A 200 mm tall walking robot kit needs a head that gives the figure a face and survives falls onto a desk. It stands crosswise on an upright neck rib, 1.6 mm thick, whose top edge has an open notch 1.9 mm wide and 7 mm deep; below the notch floor the rib goes on for 11.5 mm. Servo cases lie on both sides of the rib, from 4.4 mm off its middle outward, with their tops 9 mm below the notch floor. The joint is never opened again. The notch floor lies 174 mm above the desk, so above it there is 26 mm of height. We make 300 a year.

The head only has to look right and stay on, so a flat plate is enough: 1.6 mm FR4, routed, with green solder mask as its finish. It needs no tool of its own.

A slot 1.9 mm wide runs 8 mm up from the lower edge and straddles the rib, while the plate above it sits in the rib's notch. The two slots lock each other in both directions, and epoxy fixes them. Reliefs at the slot's end let it seat on the notch floor. The lower edge then ends 1 mm above the servo cases.

The outline is 36.8 mm wide and 34 mm high. A dome of 12.2 mm radius forms the crown, and a visor window of 15.6 × 5.3 mm makes the face. Corners have a 0.6 mm radius, which also leaves no sharp points.

The part in build123d (millimetres):

```python
"""Head. y runs up, and y = 0 lies 16 mm below the floor of the neck rib's notch; x = 0 is the rib's middle."""

from build123d import *

T = 1.6                     # FR4, all plates
PLAY = 0.3                  # in slots and windows: the sheet strays by 0.16, a routed edge by 0.1
SLOT = T + PLAY
ROUTER_R = 0.6              # corners of a routed outline, and the reliefs in its slots
HEAD_FOOT = 8.0
DOME_Z = 29.8
DOME_R = 12.2
HEAD = [(14, 29.2), (17.6, 25.8), (18.4, 19), (18.4, HEAD_FOOT)]
VISOR, VISOR_Z = (15.6, 5.3), 29.0
NECK_LAP_HEAD = 16.0


def both_halves(half):
    """The corners of an outline that is symmetric about x = 0."""
    return half + [(-x, y) for x, y in reversed(half)]


def outline(corners):
    """A polygon with every corner rounded as the router leaves it."""
    clockwise = sum(a[0] * b[1] - b[0] * a[1] for a, b in zip(corners, corners[1:] + corners[:1])) < 0
    with BuildSketch() as sketch:
        Polygon(*(corners[::-1] if clockwise else corners), align=None)
        fillet(sketch.vertices(), ROUTER_R)
    return sketch.sketch


def lap_slot(length=30.0):
    """Open slot of a cross lap: its floor is at the origin, with reliefs, and it runs out along +x."""
    with BuildSketch() as sketch:
        Rectangle(length, SLOT, align=(Align.MIN, Align.CENTER))
        with Locations((ROUTER_R, 0)):
            SlotCenterToCenter(SLOT, 2 * ROUTER_R, rotation=90)
    return sketch.sketch


def cut(shape, at=(0, 0), angle=0):
    """Takes a feature out of the sketch that is being drawn."""
    add(shape.moved(Location(at, angle)), mode=Mode.SUBTRACT)


with BuildPart() as part:
    with BuildSketch() as sketch:
        add(outline(both_halves(HEAD)))
        with Locations(Location((0, DOME_Z), -90)):
            Circle(DOME_R)
        fillet(sketch.vertices().group_by(Axis.Y)[-1].sort_by(Axis.X)[1:3], ROUTER_R)
        with Locations((0, VISOR_Z)):
            RectangleRounded(*VISOR, ROUTER_R, mode=Mode.SUBTRACT)
        cut(lap_slot(), (0, NECK_LAP_HEAD), -90)
    extrude(amount=T)

result = part.part
```
